When a wind-up toy is wound, its 2.5 mm square shaft must turn freely past the main gear; when the key is let go, the shaft must drive that gear with up to 69 N mm. The gear is 0.8 mm thick, runs loose on the same shaft and lies against this part; it has six slots, 60 degrees apart, each an arc 18 degrees long between radii of 6.4 and 9.5 mm. A pinion's teeth turn 11.8 mm from the shaft's axis beside it, and the toy is made 100,000 times a year and should last 1,000 windings.

The slots invite fingers that drop in by themselves, so disc, pawls and springs can be one stamping of tempered strip, 0.2 mm thick.

Two fingers, 1.8 mm wide, lie opposite each other 7 mm from the axis. With six slots both drop in at once, and each pushes with 69/(2 × 7) = 4.9 N. Their tips are bent up 35 degrees and stand almost 0.6 mm into the gear. Turned the other way, the slope rides out of the slot.

Each finger is free over 8.9 mm. Lifting its tip 0.57 mm then costs 3 × 206,000 × 0.2 × 0.57/(2 × 8.9²) = 445 MPa, modest for spring steel that must click many thousands of times. The hub has a 2.55 mm square hole, and the whole part stays within 10 mm of the axis, clear of the pinion.

The part in CadQuery (millimetres):

```python
"""Ratchet."""

import math
import cadquery as cq


def reach(start, distance, angle):
    return start[0] + distance * math.cos(math.radians(angle)), start[1] + distance * math.sin(math.radians(angle))


SQUARE = 2.5
RATCHET_T, RATCHET_HUB, SPOKE_W, CLICK_Y, CLICK_W, CLICK_X = 0.2, (7, 4), 2.4, 7, 1.8, 3.1
CLICK_R, CLICK_ANGLE, CLICK_TIP = 0.8, 35, 0.8


def ratchet_corners(click_x):
    (x, y), inner, outer = RATCHET_HUB, CLICK_Y - CLICK_W / 2, CLICK_Y + CLICK_W / 2
    half = [(x, y), (SPOKE_W - x, y), (SPOKE_W - x, inner), (click_x, inner), (click_x, outer), (-x, outer)]
    return half + [(-u, -v) for u, v in half]


ratchet = (
    cq.Workplane("XY")
    .polyline(ratchet_corners(CLICK_X))
    .close()
    .extrude(RATCHET_T)
    .edges("|Z and (<X or >X)")
    .fillet(2)
    .edges("|Z")
    .filter(lambda e: abs(abs(e.Center().x) - (RATCHET_HUB[0] - SPOKE_W)) < 0.01)
    .fillet(0.8)
)
ratchet = ratchet.cut(cq.Workplane("XY").rect(SQUARE + 0.05, SQUARE + 0.05).extrude(RATCHET_T))

# The click: a strip that bends up from the end of the arm
bend = (CLICK_X, CLICK_R + RATCHET_T)
click = (
    cq.Workplane("XZ", origin=(0, CLICK_Y, 0))
    .moveTo(CLICK_X, 0)
    .threePointArc(
        reach(bend, CLICK_R + RATCHET_T, CLICK_ANGLE / 2 - 90),
        reach(bend, CLICK_R + RATCHET_T, CLICK_ANGLE - 90),
    )
    .polarLine(CLICK_TIP, CLICK_ANGLE)
    .polarLine(RATCHET_T, CLICK_ANGLE + 90)
    .polarLine(CLICK_TIP, CLICK_ANGLE + 180)
    .threePointArc(reach(bend, CLICK_R, CLICK_ANGLE / 2 - 90), (CLICK_X, RATCHET_T))
    .close()
    .extrude(CLICK_W / 2, both=True)
)

result = ratchet.union(click).union(click.rotate((0, 0, 0), (0, 0, 1), 180))
```
